Locks a drone's removable arm into its socket, by hand. Datum: the socket's mouth, outward positive, in mm.

- Socket: anodised 7075, male thread M112 × 2, from 0 to −18. Its barrel behind is no larger than the thread.
- A fixed ring, 118 across, ends at −60.
- Arm's plug: flange 109 across from 0 to 6, to be pressed on the mouth; then a body of 103.9 up to 16, with 24 dimples round it at 11.
- Arm's collar: 108.4 across, starts at 17.
- Spring ball plungers to use: M4 × 6.3, 0.4 N m each on the dimples. Vibration can unwind the thread with 0.4 N m.
- Load: 545 N m of bending across the joint, mostly carried by the plug's fit in the socket.
- Gloves, rain, grit, hundreds of cycles.
- 480 a year.

The nut is a ring turned from 7075 tube. An inner lip with a bore of 104.4 mm pulls on the plug's flange. That bore is smaller than both flange and collar, so the nut cannot be lost, and unscrewing it pushes the arm out.

The thread is 18 mm long, to match the socket. The ring that carries the whole pull is the relief beside it, with a 2.7 mm wall. Even if the nut alone took all 545 N m, the direct pull there would be 545,000 / 27,600 mm³ = 20 MPa. The lip bears on the flange 4.2 mm inside the middle of this wall and so bends it as well, by 6 × 20 × 4.2 / 2.7 = 187 MPa at most. Together that is 207 MPa, of the 500 that 7075 bears.

A plain skirt with a 114 mm bore runs back to 1 mm from the fixed ring. It covers the barrel and makes the nut 75 mm long, enough for a gloved hand. Twelve flutes, 1 mm deep, give grip and leave 1 mm of skirt.

Three M4 holes through the lip take plungers. They hold 1.2 N m, three times what vibration can bring. Anodising, thread included, keeps aluminium from galling on aluminium, and its red colour marks what to turn.

The part in build123d (millimetres):

```python
"""Lock nut. Its z runs outward from the skirt's free end, which lies at -59 from the socket's mouth; MOUTH and the values in _AT and _END count from the drone's middle."""

from math import copysign, hypot
from build123d import *

def broken(*corners):
    """A turned profile of (diameter, z); a third number is the chamfer at that corner."""
    points = []
    for k, (d, z, *size) in enumerate(corners):
        for other in (corners[k - 1], corners[k + 1]) if size else [None]:
            share = size[0] / hypot((other[0] - d) / 2, other[1] - z) if other else 0
            points.append((d + (other[0] - d) * share, z + (other[1] - z) * share) if other else (d, z))
    return points


LEAD_IN = 0.5
MOUTH = 733
COUPLING_D = 118
LAND_D = 104
THREAD_D = 112
THREAD_L = 18
FLANGE_T = 6
NUT_AT = 674
NUT_END = 749
NUT_GROOVE_AT = 720
NUT_GROOVE_W = 6
SKIRT_BORE = 114
DETENT_AT = 744
FLUTES, FLUTE_D, FLUTE_DEPTH, FLUTE_Z = 12, 20, 1, (6, 36)  # for the grip
PLUNGERS = (240, 270, 300)  # three hold 1.2 N m, against 0.4 with which the thread can unwind
NUT_L = NUT_END - NUT_AT
LIP = MOUTH + FLANGE_T - NUT_AT
NUT_THREAD = (LIP - 4.15 - THREAD_L, LIP - 4.15)
NUT = broken(
    (SKIRT_BORE, 0), (COUPLING_D, 0, 0.8),
    *[(d, NUT_GROOVE_AT - NUT_AT + z) for d, z in ((COUPLING_D, 0), (COUPLING_D - 1.6, 0), (COUPLING_D - 1.6, NUT_GROOVE_W), (COUPLING_D, NUT_GROOVE_W))],
    (COUPLING_D, NUT_L, 1.5), (LAND_D + 0.4, NUT_L, LEAD_IN), (LAND_D + 0.4, LIP, LEAD_IN), (THREAD_D + 0.6, LIP), (THREAD_D + 0.6, NUT_THREAD[1]),
    (THREAD_D, NUT_THREAD[1]), (THREAD_D, NUT_THREAD[0]), (SKIRT_BORE, NUT_THREAD[0]))
UP = (Align.CENTER, Align.CENTER, Align.MIN)
CUT = Mode.SUBTRACT


def outline(corners, inset=0):
    """A face through (x, y) or (x, y, corner radius), with every edge moved in by inset."""
    corners = list(corners)
    if sum(a[0] * b[1] - a[1] * b[0] for a, b in zip(corners, corners[1:] + corners[:1])) < 0:
        corners.reverse()
    points, radii = [], []
    for a, b, c in zip(corners[-1:] + corners, corners, corners[1:] + corners[:1]):
        u, v = (Vector(b[:2]) - Vector(a[:2])).normalized(), (Vector(c[:2]) - Vector(b[:2])).normalized()
        points.append(Vector(b[:2]) + Vector(0, 0, 1).cross(u + v) * inset / (1 + u.dot(v)))
        radii.append(b[2] - copysign(1, u.cross(v).Z) * inset if len(b) > 2 else 0)
    with BuildSketch(mode=Mode.PRIVATE) as sketch:
        Polygon(*points, align=None)
        for point, radius in zip(points, radii):
            if radius > 0:
                fillet(sketch.vertices().sort_by_distance(point)[0], radius)
    return sketch.sketch.face()


def half_section(profile):
    return Plane.XZ * outline([(d / 2, z) for d, z in profile])


def bores(places, d, depth=None):
    """Holes along z of each place: both ways through, or depth down from it."""
    return [(p if isinstance(p, Location) else Pos(p)) * Solid.make_cylinder(d / 2, depth or 400, Plane((0, 0, -(depth or 200)))) for p in places]


def aim(at, way):
    return Plane(origin=at, z_dir=way).location


def radial(z, d, turn=0):
    """The place on a diameter d at z, looking outward."""
    return Rot(0, 0, turn) * aim((d / 2, 0, z), (1, 0, 0))


with BuildPart() as nut:
    revolve(half_section(NUT), Axis.Z)
    with Locations((0, 0, FLUTE_Z[0])), PolarLocations((COUPLING_D + FLUTE_D) / 2 - FLUTE_DEPTH, FLUTES, 180 / FLUTES):
        Cylinder(FLUTE_D / 2, FLUTE_Z[1] - FLUTE_Z[0], align=UP, mode=CUT)
    add(bores([radial(DETENT_AT - NUT_AT, COUPLING_D + 2, turn) for turn in PLUNGERS], 4, 12), mode=CUT)

result = nut.part
```
